Two robot arms set bottles down on this shelf behind a kiosk's window, and staff may lean on it with 100 N. Measure x from its left end, y from its front edge and heights from the deck it stands on. The top must lie 160 mm up. A turning spindle comes through at x 167, y 65, and its 52 mm disc is lowered through from above. The spindle's motor hangs 116 mm below the top, on a bracket whose upright rear face lies at y 153 and is welded to the shelf. A bottle seat is screwed down with two M3 screws at x 48, y 42 and 114. The deck has M4 threads at x 60 and 394, y 168. A cell wall stands at x 455, and a machine begins at y 203. A hatch in front opens to the space below the top; its lock, 52 mm high, stands on the deck across the line of the front edge, at x 227 to 296 with its bolt. Cream may drip on it. 12 a year.

The motor bracket needs a wall at the back, and the hatch and its lock need a free front, so the section is a Z: a foot on the deck, an upright rear wall and the top, with a 20 mm lip along the front to stiffen the edge. That alone would sag at the ends, so a leg is bent down at each side and stands on the deck.

All of it is one 2 mm DC01 blank, cut by laser, bent, and painted once the bracket is welded on. The whole is 452 mm long, which leaves about 3 mm to the cell wall, and the foot ends 23 mm short of the machine behind.

The spindle's hole is 58 mm, 3 mm clear of the disc all round. The seat's screws go into pressed-in nuts, since 2 mm of sheet holds too little thread. Under 100 N I expect about 0.2 mm of sag, to be tested.

The part in CadQuery (millimetres):

```python
"""Ledge, as it stands in the kiosk: its left end is at x 0, its front edge at y 70 and the deck at z 865."""

import cadquery as cq

CLEAR = {2: 2.2, 2.5: 2.7, 3: 3.4, 4: 4.5, 5: 5.5, 6: 6.6, 8: 9}
CLINCH_NUT = {3: (4.2, 6.3, 1.5), 4: (5.4, 7.9, 2)}  # hole, body diameter and height
ROBOT_AT = (0, 495, 865)  # on the deck, under the shoulders
DECK = ROBOT_AT[2]
LEDGE_SHEET = 2
LEDGE, LEDGE_TOP, LEDGE_SCREWS = (0, 452, 70, 225), 1025, [(60, 238), (394, 238)]
NEST_AT = (48, 148)
NEST_SCREWS = [(0, -36), (0, 36)]
SPINDLE_AT = (167, 135)
SPINDLE_HOLE = 58


def moved(spots, at):
    return [(at[0] + x, at[1] + y) for x, y in spots]


(x0, x1, y0, y1), t = LEDGE, LEDGE_SHEET
r = 2 * t  # outer bend radius; the inner one is t

# foot, back, top and front lip
shelf = (
    cq.Workplane("YZ", origin=(x0 + 2 * t, 0, 0))
    .moveTo(y1 + 25, DECK + t)
    .lineTo(y1 + t, DECK + t)
    .tangentArcPoint((-t, t))
    .lineTo(y1, LEDGE_TOP - r)
    .tangentArcPoint((-r, r))
    .lineTo(y0 + r, LEDGE_TOP)
    .tangentArcPoint((-r, -r))
    .lineTo(y0, LEDGE_TOP - 20)
    .lineTo(y0 + t, LEDGE_TOP - 20)
    .lineTo(y0 + t, LEDGE_TOP - r)
    .tangentArcPoint((t, t))
    .lineTo(y1 - r, LEDGE_TOP - t)
    .tangentArcPoint((t, -t))
    .lineTo(y1 - t, DECK + r)
    .tangentArcPoint((r, -r))
    .lineTo(y1 + 25, DECK)
    .close()
    .extrude(x1 - x0 - 4 * t)
)

leg = (
    cq.Workplane("XZ", origin=(0, y1 - 2 * t, 0))
    .moveTo(x0 + 50, LEDGE_TOP)
    .lineTo(x0 + r, LEDGE_TOP)
    .tangentArcPoint((-r, -r))
    .lineTo(x0, DECK)
    .lineTo(x0 + t, DECK)
    .lineTo(x0 + t, LEDGE_TOP - r)
    .tangentArcPoint((t, t))
    .lineTo(x0 + 50, LEDGE_TOP - t)
    .close()
    .extrude(y1 - y0 - 4 * t)
)
right_leg = leg.mirror("YZ", ((x0 + x1) / 2, 0, 0))  # the leg beside the right wall

ledge = (
    shelf.union(leg)
    .union(right_leg)
    .copyWorkplane(cq.Workplane("XY", origin=(0, 0, LEDGE_TOP)))
    .pushPoints([SPINDLE_AT])
    .hole(SPINDLE_HOLE)
    .pushPoints(moved(NEST_SCREWS, NEST_AT))
    .hole(CLINCH_NUT[3][0])
    .pushPoints(LEDGE_SCREWS)
    .hole(CLEAR[4])
)

result = ledge
```
